- One of two uprights that carry the cross beam of a soldering robot.
- Datum: the base's side wall, x = 0 outward; bench, z = 0; y from the column's middle.
- Base: Ø6.6 holes at y = ±32, z = 45 and 135; reamed 8 mm dowel holes at y = 0, z = 40 and 145. Screws come from inside the base.
- Beam: its end lies on the plane x = 0, from y = -55 to 55 and z = 438 to 592. M6 threads at y = 2 and 42, z = 448 and 582. It must be set square here, so it needs a little play.
- A shelf with a 2 kg controller hangs on the outer side: M4 at y = ±30, z = 280 and 390.
- The top needs a lid.
- Sideways load: 50 N peak, half of the drive's 100 N. Sway under 0.01 mm.
- 300 a year.

Stiffness and straight faces matter more than strength here. A hollow extrusion in 6063-T6 gives both, and needs only sawing, drilling, reaming and tapping.

The section is 45 × 110 mm, as deep as the beam, and 577 mm long. All main joints are on the inner face, so that wall is 8 mm thick and takes M6 threads and 8 H7 dowels; the others are 4 mm. With I = 488,000 mm⁴ and rigid joints, sway is 50 × 313³ / (12 × 69,000 × 488,000) = 0.004 mm.

The beam's screws bear on the inner wall from within. Holes of 11 mm in the outer wall let their heads and the key through, so the thin wall is not squeezed. Clearance holes of 6.6 mm give 0.3 mm of play each way for squaring; a dowel here would prevent it.

The shelf's M4 threads sit in the outer wall, and two M3 threads in the thick wall's end hold the lid.

The part in CadQuery (millimetres):

```python
"""Right column."""

import cadquery as cq

PITCH = {3: 0.5, 4: 0.7, 5: 0.8, 6: 1, 8: 1.25}  # ISO coarse threads
CLEAR = {3: 3.4, 4: 4.5, 5: 5.5, 6: 6.6}  # ISO 273 medium


def grid(us, vs):
    return [(u, v) for u in us for v in vs]


def pair(half, middle=0):
    return (middle - half, middle + half)


COLUMN_W = 45
COLUMN_D = 110
COLUMN_Y = 580
COLUMN_LOW = 15
COLUMN_TOP = 592
COLUMN_INNER, COLUMN_WALL = 8, 4
COLUMN_BOLTS, COLUMN_DOWELS = grid(pair(32, COLUMN_Y), (45, 135)), grid((COLUMN_Y,), (40, 145))
CAP_SCREWS = grid((COLUMN_INNER / 2,), pair(30))
SHELF_SCREWS = grid(pair(30, COLUMN_Y), (280, 390))
BEAM_Z = 515
BEAM_SEAT_Y = 569
BEAM_BOLTS = grid(pair(67), (-13, -53))


def drills(x, points, d, depth):
    """Round cutters running along +x from the given x; points give y and z on the machine."""
    own = [(y - COLUMN_Y, z) for y, z in points]
    return cq.Workplane("YZ", origin=(x, 0, 0)).pushPoints(own).circle(d / 2).extrude(depth)


BEAM_BOLTS_IN_COLUMN = [(BEAM_SEAT_Y - z, BEAM_Z + y) for y, z in BEAM_BOLTS]

height = COLUMN_TOP - COLUMN_LOW
foot = cq.Workplane("XY", origin=(0, 0, COLUMN_LOW))

# Outline and hollow of the extrusion
post = (
    foot.box(COLUMN_W, COLUMN_D, height, centered=(False, True, False))
    .edges("|Z and <X").fillet(2)
    .edges("|Z and >X").fillet(4)
)
hollow = (
    cq.Workplane("XY", origin=(COLUMN_INNER, 0, COLUMN_LOW))
    .box(COLUMN_W - COLUMN_WALL - COLUMN_INNER, COLUMN_D - 2 * COLUMN_WALL, height, centered=(False, True, False))
    .edges("|Z").fillet(2)
)
post = post.cut(hollow)
for y in (18, -18):
    groove = [(x, y + dy) for x, dy in ((0, 3), (1.5, 1.5), (1.5, -1.5), (0, -3))]
    post = post.cut(foot.polyline(groove).close().extrude(height))

# Inner wall
post = (
    post.cut(drills(0, COLUMN_BOLTS, 6, COLUMN_INNER))
    .cut(drills(0, COLUMN_DOWELS, 8, COLUMN_INNER))  # 8 H7
    .cut(drills(0, BEAM_BOLTS_IN_COLUMN, CLEAR[6], COLUMN_INNER))
)

# Outer wall
post = (
    post.cut(drills(COLUMN_W - COLUMN_WALL, BEAM_BOLTS_IN_COLUMN, 11, COLUMN_WALL))  # for the key
    .cut(drills(COLUMN_W - COLUMN_WALL, SHELF_SCREWS, 4, COLUMN_WALL))
)

# Blind threads for the cap
cap = cq.Workplane("XY", origin=(0, 0, COLUMN_TOP)).pushPoints(CAP_SCREWS)
post = (
    post.cut(cap.circle(3 / 2).extrude(-8))
    .cut(cap.circle((3 - PITCH[3]) / 2).extrude(-(8 + 3 * PITCH[3])))
)

result = post
```
